The index, middle and ring fingers of a prosthetic hand need a soft, grippy, matt black end with a fingernail. A clinic must be able to pull it off to reach the knots beneath, and put it back without glue.

Origin on the finger's last joint; x toward the tip, z toward the back. It goes over a nylon core, which is 11.8 mm wide and spans z −4.4 to 6.3 at x 26, is 10.2 mm wide and spans z −3.7 to 3.8 at x 46, and ends at x 56.5. A half-round groove, 2 mm wide, crosses the core's back at x 31.5.

The glossy root ends in an S-shaped edge, from about x 14.5 on the palm side to x 27.5 on the back. The cover must continue its surface, 14.8 mm wide at x 26. A 1 mm cord swings out of the palm side just beyond that edge.

The tip pinches with 15 N and may see 30 N. 450 a year.

A cover that grips, stretches on and comes off again wants silicone. It is pressed in a simple mould and stripped off the mould's core, which its stretch allows in spite of the undercut.

The wall is 1.55 mm. The hollow is 0.2 mm smaller all round than the finger's core, so at x 46 it is 9.8 mm wide on a 10.2 mm core. That 4% stretch holds it snug. A bead inside the back drops into the groove at x 31.5 and keeps the cover from creeping off when an object drags on the tip.

Outside, once on the core, it carries on the root's surface from the S-shaped edge, and narrows to a rounded tip at x 58. The stretch pushes the outside out by about 0.15 mm. Moulded to the root's own size, the cover would stand that much proud: at x 26 it would be 15.1 mm wide, not 14.8 mm. So it is moulded 0.15 mm smaller all round, 14.5 mm wide there, and comes out flush. A 2.4 mm notch in the palm-side edge lets the cord swing out without rubbing.

The nail is 8 mm wide and sunk 0.4 mm into the back, from x 44 to the tip. That leaves 1.15 mm of wall below it, and needs no second piece.

CAD program (CadQuery, mm):

```python
"""Finger tip cover."""

import math
import cadquery as cq

HEEL_R = 5.3
TONGUE_GAP = 0.6
HEEL_STOP = HEEL_R + TONGUE_GAP
OUTER_ROWS = {
    "finger": [(2, -7.7, 7.7, -8.4, 6.4, 2.6), (14, -7.7, 7.7, -7, 7.6, 2.5), (26, -7.4, 7.4, -5.9, 7.8, 2.3),
               (38, -7.1, 7.1, -5.8, 6.8, 2.2), (46, -6.6, 6.6, -5.2, 5.3, 2.2), (58, -5.9, 5.9, -4.7, 3.6, 2.3)],
    "little": [(2, -7.4, 7.4, -8.2, 6.3, 2.6), (13, -7.2, 7.2, -7, 7.2, 2.5), (24, -6.8, 6.8, -5.7, 7.3, 2.3),
               (32, -6.5, 6.5, -5.5, 6.5, 2.2), (39, -5.9, 5.9, -5.1, 4.9, 2.1), (51, -5, 5, -4.6, 3, 2.1)],
    "thumb": [(2, -7.8, 7.8, -8.4, 6.4, 2.5), (9, -7.8, 7.8, -8.6, 6.4, 2.4), (17, -7.7, 7.7, -7.5, 7.4, 2.3),
              (26, -7.3, 7.3, -5.8, 8.8, 2.3), (35, -6.9, 6.9, -6.4, 7.3, 2.2), (45.4, -6.2, 6.2, -6, 5.8, 2.2)],
}
TIP_DOME = 7
COVER_EDGE = [(13, -11), (15, -6), (17.5, -2), (24, 0.8), (26.5, 4), (28, 10)]
COVER_WALL = 1.7  # from the root's surface in to the cover's hollow
COVER_INSET = 0.15  # the outside is moulded so far inside the root's surface, and comes out flush once stretched over the core
BEAD_X, BEAD_D = 31.5, 2  # a bead in the cover lies in a groove across the core's back
NAIL_LENGTH, NAIL_WIDTH, NAIL_DEPTH, NAIL_EDGE = 14, 8, 0.4, 0.8  # the nail is sunk in the cover's back, above that height
CORD_WAY_D = 2.4
CORD_PIN_AT = (25.5, -1.2)
CORD_SLOT = [(-HEEL_STOP, -5.6), (CORD_PIN_AT[0] - 3, -0.4), (CORD_PIN_AT[0] - 3, -4), (12, -11), (-HEEL_STOP, -11)]  # (x, z)
FAR = 200  # past everything


def section(x, y0, y1, z0, z1, n):
    """A rounded outline across x, in two halves."""
    halves = []
    for side in (1, -1):
        fine = []
        for k in range(201):
            c, s = math.cos(k * math.pi / 200), math.sin(k * math.pi / 200) * (0 < k < 200)
            u, v = side * math.copysign(abs(c) ** (2 / n), c), side * s ** (2 / n)
            fine.append(cq.Vector(x, (y0 + y1 + (y1 - y0) * u) / 2, (z0 + z1 + (z1 - z0) * v) / 2))
        run = [0]
        for a, b in zip(fine, fine[1:]):
            run.append(run[-1] + (b - a).Length)
        points = [fine[0]]
        for k in range(1, 14):
            s = run[-1] * k / 14
            i = next(j for j in range(200) if run[j + 1] > s)
            points.append(fine[i] + (fine[i + 1] - fine[i]) * ((s - run[i]) / (run[i + 1] - run[i])))
        points.append(fine[-1])
        ends = [cq.Vector(0, 0, out * side * run[-1] / 14) for out in (1, -1)]
        halves.append(cq.Edge.makeSpline(points, tangents=ends, parameters=list(range(15)), scale=False))
    return cq.Wire.assembleEdges(halves)


def closing(row, depth):
    """Rows that close an end over depth with a dome."""
    x, y0, y1, z0, z1, n = row
    out = []
    for f in (0.1, 0.2, 0.3, 0.4, 0.5, 0.6, 0.7, 0.8, 0.87, 0.93, 0.97):
        dy, dz = (1 - f) * (y1 - y0) / 2, (1 - f) * (z1 - z0) / 2
        out.append((x + depth * (1 - math.sqrt(1 - f * f)), y0 + dy, y1 - dy, z0 + dz, z1 - dz, n))
    return out


def even(rows, count=30):
    """Rows at even steps, on curves that pass through the given ones without overshooting."""
    steps = [math.hypot(b[0] - a[0], max(abs(v - u) for u, v in zip(a[1:5], b[1:5]))) for a, b in zip(rows, rows[1:])]
    rates = [[(v - u) / h for u, v in zip(a, b)] for a, b, h in zip(rows, rows[1:], steps)]
    slopes = [rates[0], *([2 * p * q / (p + q) if p * q > 0 else 0 for p, q in zip(a, b)] for a, b in zip(rates, rates[1:])), rates[-1]]
    out = []
    for i in range(count):
        s, k = i * sum(steps) / (count - 1), 0
        while k < len(steps) - 1 and s > steps[k]:
            s, k = s - steps[k], k + 1
        t, h = s / steps[k], steps[k]
        out.append([(1 + 2 * t) * (1 - t) ** 2 * a + t * (1 - t) ** 2 * h * p + t * t * (3 - 2 * t) * b + t * t * (t - 1) * h * q
                    for a, b, p, q in zip(rows[k], rows[k + 1], slopes[k], slopes[k + 1])])
    return out


def body(rows, end, wall=0.0):
    """A smooth solid through the rows. end: depth of the dome that closes it. wall: the solid that lies so far inside it."""
    near = [(rows[max(k - 1, 0)], rows[min(k + 1, len(rows) - 1)]) for k in range(len(rows))]
    rows = [(r[0], *(r[i] + wall * math.hypot(1, (b[i] - a[i]) / (b[0] - a[0])) * (1 if i % 2 else -1) for i in range(1, 5)), r[5])
            for r, (a, b) in zip(rows, near)]
    rows = rows[:-1] + closing((rows[-1][0] - wall, *rows[-1][1:]), wall - end)[::-1]
    return cq.Workplane(obj=cq.Solid.makeLoft([section(*r) for r in even(rows)]))


def outer_skin(kind, wall=0.0):
    return body(OUTER_ROWS[kind], end=TIP_DOME, wall=wall)


def cover_zone():
    """All that lies beyond the cover's edge."""
    return (
        cq.Workplane("XZ")
        .moveTo(*COVER_EDGE[0])
        .spline(COVER_EDGE[1:], includeCurrent=True)
        .lineTo(COVER_EDGE[-1][0], 40)
        .lineTo(FAR, 40)
        .lineTo(FAR, -40)
        .lineTo(COVER_EDGE[0][0], -40)
        .close()
        .extrude(40, both=True)
    )


def tip_core(kind):
    """The cover's hollow, with a groove that leaves the bead standing."""
    core = outer_skin(kind, COVER_WALL)
    upright = cq.Edge.makeLine(cq.Vector(BEAD_X, 0, 0), cq.Vector(BEAD_X, 0, FAR))
    back = max(v.Z for v in upright.intersect(core.val()).Vertices())
    bead = cq.Workplane("XZ", origin=(BEAD_X, 0, back + 0.2)).circle(BEAD_D / 2).extrude(FAR, both=True)
    return core.cut(bead)


def cord_slot():
    """The cord swings out of the outer link's palm side as the joint bends."""
    return cq.Workplane("XZ").polyline(CORD_SLOT).close().extrude(CORD_WAY_D / 2, both=True)


def nailed_skin(kind):
    """The cover's outside as moulded, with the nail sunk in it."""
    nail = (
        cq.Workplane("XY", origin=(OUTER_ROWS[kind][-1][0], 0, NAIL_EDGE))
        .rect(2 * NAIL_LENGTH, NAIL_WIDTH)
        .extrude(10)
        .edges("|Z")
        .fillet(3)
        .cut(outer_skin(kind, COVER_INSET + NAIL_DEPTH))
    )
    return outer_skin(kind, COVER_INSET).cut(nail)


kind = "finger"

result = (
    nailed_skin(kind)
    .intersect(cover_zone())
    .cut(tip_core(kind))
    .cut(cord_slot())
)
```
